Each of a robot vacuum's two brush rollers is an ABS tube with a ball bearing at its free end. This part closes the tube and carries the bearing's pin. Measure from the tube's end, outward positive, in mm.

- Tube: 18 outside, 14 bore. The fit must be permanent.
- Pin: steel, 3 x 12, from -5 to +7. It must not creep inward. The bearing sits on it from 3.5 to 6.5 and carries up to 10 N across.
- A fixed cap begins at +2.0, so stay clear of it.
- Hair winds along the roller toward the bearing and must be kept off it.
- The rubber on the tube ends in a ring of 22.
- 1,070 rpm, so the pin must run true.
- 600,000 a year.

ABS is the tube's own material, so the plug can be glued in for good. It is injection moulded and parted at its flange.

The flange is 22 mm across and 1.5 mm thick. It covers the rubber's end ring and leaves a gap of 0.5 mm to the cap, too narrow for much hair to reach the bearing. Behind it a spigot of 13.9 mm reaches 11 mm into the tube and centres the plug.

The pin presses into a bore of 2.97 mm over 6.5 mm of length. With 10 N at the bearing the bore's edge sees about 4 MPa. The bore ends in a floor 1.8 mm thick, so the pin can't creep inward.

A solid plug would sink as it cools and pull the bore off centre. A deep ring-shaped groove therefore separates the middle post from the spigot, and leaves walls of about 1.7 mm on both sides.

The model, in FreeCAD:

```python
"""Idle plug."""

import math
import FreeCAD as App
import Part
from FreeCAD import Vector

DRAFT = 0.6
CORE_D = 18
CORE_WALL = 2


def peg(diameter, root, tip, angle=DRAFT):
    """A drafted pin or blind hole, of that diameter at its root."""
    way = Vector(0, 0, math.copysign(1, tip - root))
    length = abs(tip - root)
    radius = diameter / 2
    tip_radius = radius - length * math.tan(math.radians(angle))
    return Part.makeCone(radius, tip_radius, length, Vector(0, 0, root), way)


def rod(diameter, z0, z1):
    return Part.makeCylinder(diameter / 2, z1 - z0, Vector(0, 0, z0))


PLUG_FLANGE = (22, 1.5)  # keeps hair from the bearings


def roller_plug():
    bore = CORE_D - 2 * CORE_WALL
    return rod(PLUG_FLANGE[0], 0, PLUG_FLANGE[1]).fuse(peg(bore - 0.1, 0, -11))


plug = roller_plug()

# the post in the middle of the pocket thickens towards the flange
pocket = peg(2 * 5.3, -11, -0.5).cut(peg(2 * 3.2, -11, -0.5, -DRAFT))

plug = plug.cut(pocket)
plug = plug.cut(rod(7, -11, -6.8))
plug = plug.cut(rod(2.97, -5, PLUG_FLANGE[1]))  # the pin is shut in between this floor and the bearing cap

result = plug.removeSplitter()
Part.show(result)
```
